This is the right-hand rail of the moving mast stage on a driverless pallet stacker, built 120 times a year. Two carriage rollers, 89.5 mm in diameter, 28 mm wide and 335 mm apart, run inside it. Their centres travel from 60 to 1,195 mm above its foot, and at full load they push with about 13 kN each, in opposite directions.

On its outer back, a 25 mm roller stub is welded in 50 mm above the foot and 20 mm from the section's middle toward the drive end. A guide strip is welded there too, from 105 to 1,282 mm; at full lift a fixed roller bears on it 440 mm above the foot. A 20 mm cross plate closes the top, and the fixed rail's flanges pass 3 mm outside the back.

The rollers need two parallel tracks and a web that can take a stub, so the rail is a channel: 120 mm deep, 46 mm wide and 15 mm thick. It leaves 90 mm between the flanges for the 89.5 mm rollers.

The roller pair bends it with 13 kN × 335 mm = 4.4 kN m. The section modulus is 79,000 mm³, so the stress is about 55 MPa, low enough for a welded S355 rail that is loaded at every lift.

It is sawn from stock to 1,288 mm, which holds the upper roller at the end of its travel with room for the cross plate above. The only other work is the 25 mm hole through the web. It lies near the foot, where the bending has run out.

The part in OpenSCAD (millimetres):

```openscad
// Right inner rail.

$fn = 96;

BULKHEAD_Y = 553;
BULKHEAD_T = 12;
BODY_Y = BULKHEAD_Y + BULKHEAD_T;
RAIL_D = 120;
RAIL_W = 46;
RAIL_WALL = 15;
OUTER_Y = BODY_Y + RAIL_D / 2;
MAST_Y = 645;
INNER_Z = 100;
INNER_TOP = 1388;
STUB_D = 25;
FOOT_ROLLER_Z = 150;
eps = 0.1;

module channel(length) {
    linear_extrude(length)
        difference() {
            translate([0, -RAIL_D / 2])
                square([RAIL_W, RAIL_D]);
            translate([RAIL_WALL, -RAIL_D / 2 + RAIL_WALL])
                square([RAIL_W - RAIL_WALL + eps, RAIL_D - 2 * RAIL_WALL]);
        }
}

module left_inner_rail() {
    difference() {
        channel(INNER_TOP - INNER_Z);
        translate([-eps, OUTER_Y - MAST_Y, FOOT_ROLLER_Z - INNER_Z])
            rotate([90, 0, 90])
                cylinder(d = STUB_D, h = RAIL_WALL + 2 * eps);
    }
}

mirror([0, 1, 0])
    left_inner_rail();
```
